- Left cheek of a quadcopter's nose: joins floor and top plate, and holds one side of the FPV camera.
- Datum: frame centre, at bench level; x to the right, y to the tail, z up. Left and right are as seen from in front of the nose.
- Floor: top at z = 5, 2.5 mm thick, front edge at y = -79.1. M3 screw from below at (-14.8, -74.8), tip at z = 8.5.
- Top plate: underside at z = 33, 2 mm thick, front edge at y = -66.3. M3 from above at (-14.8, -63), tip at z = 29.5.
- Camera: a soft plug, 2.8 mm deep, enters from the inside at x = -12. Its outline about (y -66.5, z 21) has corners at (±11, -10.5), (±13.7, -6) and (±7.4, 8).
- Propellers sweep to x = -19.7.
- Loads: 13 N from an action camera above, in any direction, and knocks on the nose.
- 2,000 a year; screws come out often.

Repeated use of small screws calls for metal threads, and the nose takes knocks, so this is 7075-T6 aluminium: milled, tapped and anodised.

The plug's outline decides the form, a ring round a window. The plate is 3 mm thick and the ring's legs are at least about 3.2 mm wide. Even one leg alone, pushed sideways by 13 N over the window's height of 18.5 mm, would see about 13 × 18.5/4.8 = 50 MPa, a small part of what the alloy takes.

Only the screws need more thickness. Two bosses grow to 5.6 mm, which leaves 1.3 mm beside each M3 thread and keeps the outside at x = -17.6, 2.1 mm from the propeller. Both threads run right through, for the tap's run-out, and each screw engages 3.5 mm.

At top and bottom the front of the ring steps past the plate's edge with 0.1 mm of play. A hard blow on the nose closes that gap, so the plates' edges take it along with the screws.

The model, in OpenSCAD:

```openscad
// Left bracket.

$fn = 96;
eps = 0.01;

BOTTOM_T = 2.5;
TOP_T = 2;
SKID_H = 5;
STANDOFF_L = 28;
Z_FLOOR = SKID_H;  // top of the bottom plate, underside of the arms
Z_BOTTOM = Z_FLOOR - BOTTOM_T;
Z_TOP = Z_FLOOR + STANDOFF_L;
Z_DECK = Z_TOP + TOP_T;
M3 = 3;
BRACKET_IN = 12;  // the nose stays 2 clear of 5.1 inch propellers
BRACKET_T = 3;
BOSS_T = 5.6;
NOSE_TOP_SCREW = [BRACKET_IN + BOSS_T / 2, -63];
NOSE_LOW_SCREW = [BRACKET_IN + BOSS_T / 2, -74.8];

FLOOR_EAR = -79.1;
TOP_EAR = -66.3;
STEP_PLAY = 0.1;
BRACKET_EDGE = 0.6;
CAMERA_Y = -66.5;
CAMERA_Z = 21;
BROW = [-75, Z_DECK];
NOSE = [-85, 12];
TOE = [-81.5, Z_BOTTOM];
BRACKET_REAR = [[-51.5, Z_FLOOR], [-48.5, 13], [-57, Z_TOP]];
BRACKET_OUTLINE = concat(
    [[TOP_EAR - STEP_PLAY, Z_TOP], [TOP_EAR - STEP_PLAY, Z_DECK],
     BROW, NOSE, TOE,
     [FLOOR_EAR - STEP_PLAY, Z_BOTTOM], [FLOOR_EAR - STEP_PLAY, Z_FLOOR]],
    BRACKET_REAR);
WINDOW_LOW = 10.5;
WINDOW_HIGH = 29;
WINDOW_R = 2;
CAMERA_WINDOW = [[11, WINDOW_LOW - CAMERA_Z], [13.7, 15 - CAMERA_Z], [7.4, WINDOW_HIGH - CAMERA_Z]];  // right half, about the pivot
UPPER_BOSS_PLAN = [
    [BRACKET_IN, -70], [BRACKET_IN + BRACKET_T, -70], [BRACKET_IN + BOSS_T, -67.5],
    [BRACKET_IN + BOSS_T, -59], [BRACKET_IN, -59]];
LOWER_BOSS_PLAN = [
    [BRACKET_IN, NOSE[0]], [BRACKET_IN + BOSS_T, NOSE[0]], [BRACKET_IN + BOSS_T, -71.5],
    [BRACKET_IN + BRACKET_T, -67.5], [BRACKET_IN, -67.5]];
LOWER_BOSS_SIDE = [[-85, 4.5], [-85, Z_BOTTOM], [-67.5, Z_BOTTOM], [-67.5, WINDOW_LOW], [-82.3, WINDOW_LOW]];

// The chamfered edges, run on past their ends and closed well clear of the part.
NOSE_RUN = 2 * TOE - NOSE;
NOSE_EDGES = [[0, Z_DECK], BROW, NOSE, NOSE_RUN, [0, NOSE_RUN[1]]];
BOSS_RUN = 2 * UPPER_BOSS_PLAN[1] - UPPER_BOSS_PLAN[2];
BOSS_EDGES = [[0, 0], [BRACKET_IN + BOSS_T, 0], UPPER_BOSS_PLAN[2], BOSS_RUN, [0, BOSS_RUN[1]]];


// Extrudes a side view (y, z) along x, starting at x.
module from_side(x, h) {
    translate([x, 0, 0]) rotate([90, 0, 90]) linear_extrude(h) children();
}

// A convex envelope that trims both ends of an h high body by a 45 degree chamfer.
module bevel(h, edge) {
    hull() {
        for (z = [-eps, h])
            translate([0, 0, z]) linear_extrude(eps) offset(delta = -edge) children();
        translate([0, 0, 2 * edge]) linear_extrude(h - 4 * edge) offset(delta = edge) children();
    }
}

module camera_window() {
    translate([CAMERA_Y, CAMERA_Z])
        offset(r = WINDOW_R) offset(delta = -WINDOW_R)
            polygon(concat(CAMERA_WINDOW, [for (k = [2:-1:0]) [-CAMERA_WINDOW[k][0], CAMERA_WINDOW[k][1]]]));
}

module upper_boss() {
    intersection() {
        translate([0, 0, WINDOW_HIGH]) linear_extrude(Z_DECK - WINDOW_HIGH) polygon(UPPER_BOSS_PLAN);
        bevel(Z_DECK, BRACKET_EDGE) polygon(BOSS_EDGES);
    }
}

module lower_boss() {
    intersection() {
        linear_extrude(WINDOW_LOW + 1) polygon(LOWER_BOSS_PLAN);
        from_side(BRACKET_IN - 1, BOSS_T + 2) polygon(LOWER_BOSS_SIDE);
    }
}

module bosses() {
    intersection() {
        union() {
            upper_boss();
            lower_boss();
        }
        from_side(BRACKET_IN + BRACKET_T / 2, BOSS_T) polygon(BRACKET_OUTLINE);
    }
}

module plate() {
    intersection() {
        from_side(BRACKET_IN, BRACKET_T) polygon(BRACKET_OUTLINE);
        translate([BRACKET_IN, 0, 0]) rotate([90, 0, 90])
            bevel(BRACKET_T, BRACKET_EDGE) polygon(NOSE_EDGES);
    }
}

// A ring round the soft mount, stepped over the ears of both plates, with a tapped boss at each.
module right_bracket() {
    difference() {
        union() {
            plate();
            bosses();
        }
        from_side(BRACKET_IN - 1, BOSS_T + 2) camera_window();
        // tapped M3, right through both bosses to give the tap its run-out
        for (p = [[NOSE_TOP_SCREW, WINDOW_HIGH - 1], [NOSE_LOW_SCREW, Z_FLOOR]])
            translate([p[0][0], p[0][1], p[1] - eps])
                cylinder(r = M3 / 2, h = WINDOW_LOW - Z_FLOOR + 1 + eps);
    }
}

mirror([1, 0, 0]) right_bracket();
```
